A display stand for a quadcopter has two posts, 30 mm wide, with their inner faces 670 mm apart. Design the cross member that joins them; each stand has one 345 mm above the floor and one at the top, so 24 are needed a year. Each post has an 8.5 mm hole on the member's axis, through which an M8 screw reaches 19 mm past the post's inner face. The upper member carries the 20 kg craft at mid-length on a flat plate with two M6 screws, 45 mm either side of the middle, and the plate's position must be adjustable along the member. A push on the craft can also twist it with 55 N m. Indoor use.

An adjustable plate on M6 screws asks for a slot, so I use 30 mm slotted profile in 6063-T6, the same width as the posts. It is sawn to 670 mm, and the nuts slide in the slot with no drilling.

The profile's 6.8 mm core is the right size for an M8 thread. I tap it 24 mm deep at both ends, which takes the 19 mm of screw with room to spare.

With 200 N at mid-length the moment is 200 x 670 / 4 = 33,500 N mm. The section has about 29,400 mm⁴, so the stress is 17 MPa and the sag 0.6 mm. Bending is no concern.

Twist is. One central screw at each end must hold about 28 N m by friction on the end face alone. The screws must be well tightened, and this joint has to be tested.

CAD program (CadQuery, mm):

```python
"""Stand beam."""

import cadquery as cq

STAND_SPAN = 700
PROFILE, CORE_D, LIP = 30, 6.8, 2.1  # 30 series, slot 8
CORNER_VOID, CORNER_AT = 4.2, 11.6
GROOVE = ((4.1, 15), (4.1, 15 - LIP), (8.25, 15 - LIP), (8.25, 10), (4.25, 6))
BEAM_L, BEAM_TAP = STAND_SPAN - PROFILE, 24


def profile_outline():
    side = [(PROFILE / 2, PROFILE / 2 - 1), (PROFILE / 2 - 1, PROFILE / 2), *GROOVE, *[(-u, v) for u, v in reversed(GROOVE)]]
    return [p for k in range(4) for p in [((u, v), (-v, u), (-u, -v), (v, -u))[k] for u, v in side]]


length = BEAM_L

bar = (
    cq.Workplane("YZ")
    .polyline(profile_outline())
    .close()
    .moveTo(0, 0)
    .circle(CORE_D / 2)
    .rarray(2 * CORNER_AT, 2 * CORNER_AT, 2, 2)
    .circle(CORNER_VOID / 2)
    .extrude(length)
)

# M8 in both ends
bar = bar.cut(cq.Workplane("YZ").circle(8 / 2).extrude(BEAM_TAP))
bar = bar.cut(cq.Workplane("YZ").workplane(offset=length).circle(8 / 2).extrude(-BEAM_TAP))

result = bar
```
